This shaft takes the drive from an electric motor to the rotor of a small oil pump. Heights run from the face on which the rotor lies.

- Below: a 6 mm bearing bore in iron, 10.5 mm deep.
- Rotor, 0 to 4.0 mm: 8 mm bore with a flat 3.3 mm from the axis.
- Cover, 4.0 to 14.0 mm: 8 mm bearing bore. The shaft goes in from above after the cover is on.
- Motor tang: 3 mm thick, 7 mm wide, from 34 to 42 mm.

Torque is 0.53 N·m at 3,500 rpm, in both directions. Oil at 12 MPa pushes the rotor sideways with roughly 0.67 kN. Everything runs in oil, with no bearing inserts. Plan on 1,500 a year.

The rotor's side load would tilt a shaft held on one side only, so it runs in both bores: 5.98 mm below and 7.98 mm in the cover. The lower journal is 7.5 mm long and takes rather more than half the load, about 8 MPa on its projected area before the coupling adds its share.

Apart from an undercut below the head, the diameters grow upward, so the shaft drops in through the cover. A flat 3.28 mm from the axis, 4.5 mm tall, drives the rotor. A 12 mm head starts 0.1 mm above the cover and keeps the shaft from sinking. It rises to 41.5 mm, with a slot 3.6 mm wide and 8 mm deep. That leaves the motor's tang 0.6 mm sideways and 0.5 mm at its end, so small misalignment doesn't jam the drive. It does load the bearings: off centre, the tang drives on one edge only, 3.5 mm from the axis, and pushes the head sideways with up to 0.15 kN. That acts 29 mm above the middle of the upper journal's length in the cover and can add 0.36 kN to the lower journal, which then bears about 16 MPa. Wear in the iron has to be tried at that pressure, not at 8 MPa.

Journals running directly in iron need a hard skin. The shaft is turned from 16MnCr5, milled, case hardened to 58 HRC, then ground on both journals.

A grinding wheel can't produce a sharp corner where the upper journal meets the head. It leaves a radius of 0.2 mm or more, and only 0.1 mm is free above the cover, so the radius would ride on the edge of the bore. An undercut right below the head, 1 mm wide and 7.5 mm in diameter, lets the wheel run out instead. The journal keeps 9.1 mm of the cover's 10 mm. The lower step starts 0.6 mm up. At 0.3 mm it would keep only 0.2 mm free with the head down on the cover, which leaves no margin for that radius. At 0.6 mm, 0.5 mm stays free, and the 8 mm diameter still fills 3.4 mm of the rotor's 4 mm.

The part in CadQuery (millimetres):

```python
"""Pump shaft."""

import cadquery as cq

DECK_Z = 90
TANK_FLOOR = 26
CAP_D = 46
BASE_H = 25
SHAFT_D = 8
MOTOR_SHAFT = 27
TANG_L = 8
SHAFT_PLAY = 0.02
FLAT_X, FLAT_TOP, COUPLING_D, SLOT_W = 3.3, 4.5, 12, 3.6
JOURNAL_D = 6
JOURNAL_L = 7.5
COVER_H = 14
BODY_H = 28
COUPLING_TOP = DECK_Z + BASE_H - MOTOR_SHAFT + TANG_L - 0.5 - TANK_FLOOR - BODY_H


def turned(profile):
    """A solid of revolution about z from (diameter, z) corners."""
    return (
        cq.Workplane("XZ")
        .polyline([(d / 2, z) for d, z in profile])
        .close()
        .revolve(360, (0, 0, 0), (0, 1, 0))
    )


JOURNALS, SHOULDERS = (JOURNAL_D - SHAFT_PLAY, SHAFT_D - SHAFT_PLAY), (0.6, COVER_H + 0.1)
UNDERCUT = (7.5, 1)  # diameter, width: the grinding wheel runs out here, below the head
PUMP_SHAFT = [(JOURNAL_D - 0.6, -JOURNAL_L), (JOURNALS[0], 0.3 - JOURNAL_L), (JOURNALS[0], SHOULDERS[0]), (JOURNALS[1], SHOULDERS[0]), (JOURNALS[1], SHOULDERS[1] - UNDERCUT[1]),
              (UNDERCUT[0], SHOULDERS[1] - UNDERCUT[1]), (UNDERCUT[0], SHOULDERS[1]),
              (COUPLING_D, SHOULDERS[1]), (COUPLING_D, COUPLING_TOP)]


def bar_turned(profile):
    return turned([(0, profile[0][1]), *profile, (0, profile[-1][1])])


def slot(width, depth, z):
    return cq.Workplane("XY", origin=(0, 0, z)).box(CAP_D, width, 2 * depth)


flat = cq.Workplane("XY", origin=(FLAT_X - SHAFT_PLAY, 0, 0)).box(
    SHAFT_D, SHAFT_D, FLAT_TOP, centered=(False, True, False)
)

result = bar_turned(PUMP_SHAFT).cut(flat).cut(slot(SLOT_W, TANG_L, COUPLING_TOP))
```
